Each main wheel of a 5.3 kg aircraft runs just below the end of its landing-gear leg, so it needs a support that comes down past one side. Heights are in mm above the axle.
- Leg: 15 wide fore and aft, ending at height 33. Its outer face has a groove 9 wide and 6 deep, with M3 threads on the groove's middle line at heights 39 and 49.
- Wheel: 60 across, hub 9.6 wide, on a 5 mm shoulder screw with a 10 mm shoulder and an M4 thread 6 long. The screw goes in from the wheel's side.
- The wheel's middle lies 5 inboard of the bottom of the groove.
- Load: 78 N upward at each wheel in a 3 g landing.
- The support should be replaceable without touching the leg. Six a year.

A flat plate does this job. At 6 mm thick it fills the groove flush and gives the axle screw its full 6 mm of thread. I laser-cut it from 7075-T6, then drill the holes, tap the axle's M4 and tumble the edges.

The tongue is 8.6 mm wide, an easy fit in the 9 mm groove, and takes two M3 screws through 3.2 mm holes. Below it the plate widens to the leg's 15 mm. That shoulder stops 0.2 mm short of the leg's end, so the tongue can be lined up on its screws. From there it tapers to a 10 mm round end about the axle.

The wheel's load acts 8 mm from the plate's middle and bends it by 78 × 8 = 620 N mm. At the lower screw hole only 5.4 mm of width is left, and the stress there is about 19 MPa. The alloy has plenty in hand for rougher landings and side loads.

The model, in build123d:

```python
"""Wheel prong."""

from functools import cache
from build123d import *

CUT = Mode.SUBTRACT
Z = Vector(0, 0, 1)
PLAY = 0.2
AXLE_Z = 30
LEG_FOOT = 63
LEG_T = 15
GROOVE_W = 9
PRONG_T = 6
PRONG_SCREW_ZS = (69, 79)


def at(origin, z=Z, x=None):
    return Plane(origin, x_dir=x, z_dir=z).location


def rect(x0, x1, y0, y1, mode=Mode.ADD, r=0):
    with Locations(((x0 + x1) / 2, (y0 + y1) / 2)):
        RectangleRounded(abs(x1 - x0), abs(y1 - y0), r, mode=mode) if r else Rectangle(abs(x1 - x0), abs(y1 - y0), mode=mode)


def outline(points, mode=Mode.ADD):
    area = sum(a[0] * b[1] - a[1] * b[0] for a, b in zip(points, [*points[1:], points[0]]))
    Polygon(*(points if area > 0 else points[::-1]), align=None, mode=mode)


def peg(d, start, way, length, mode=Mode.ADD):
    with Locations(at(start, way)):
        Cylinder(d / 2, length, align=(Align.CENTER, Align.CENTER, Align.MIN), mode=mode)


@cache
def prong_blank():
    """Origin on the axle, y up. Its tongue lies in the leg's groove."""
    shoulder, tongue = LEG_FOOT - AXLE_Z - PLAY, GROOVE_W / 2 - PLAY
    with BuildPart() as part:
        with BuildSketch():
            outline([(-5, 0), (5, 0), (LEG_T / 2, shoulder), (-LEG_T / 2, shoulder)])
            rect(-tongue, tongue, shoulder - 3, shoulder + 22, r=2)
            Circle(5)
        extrude(amount=PRONG_T)
    return part.part


with BuildPart() as part:
    add(prong_blank())
    peg(4, (0, 0, 0), Z, PRONG_T, CUT)
    for z in PRONG_SCREW_ZS:
        peg(3.2, (0, z - AXLE_Z, 0), Z, PRONG_T, CUT)

result = part.part
```
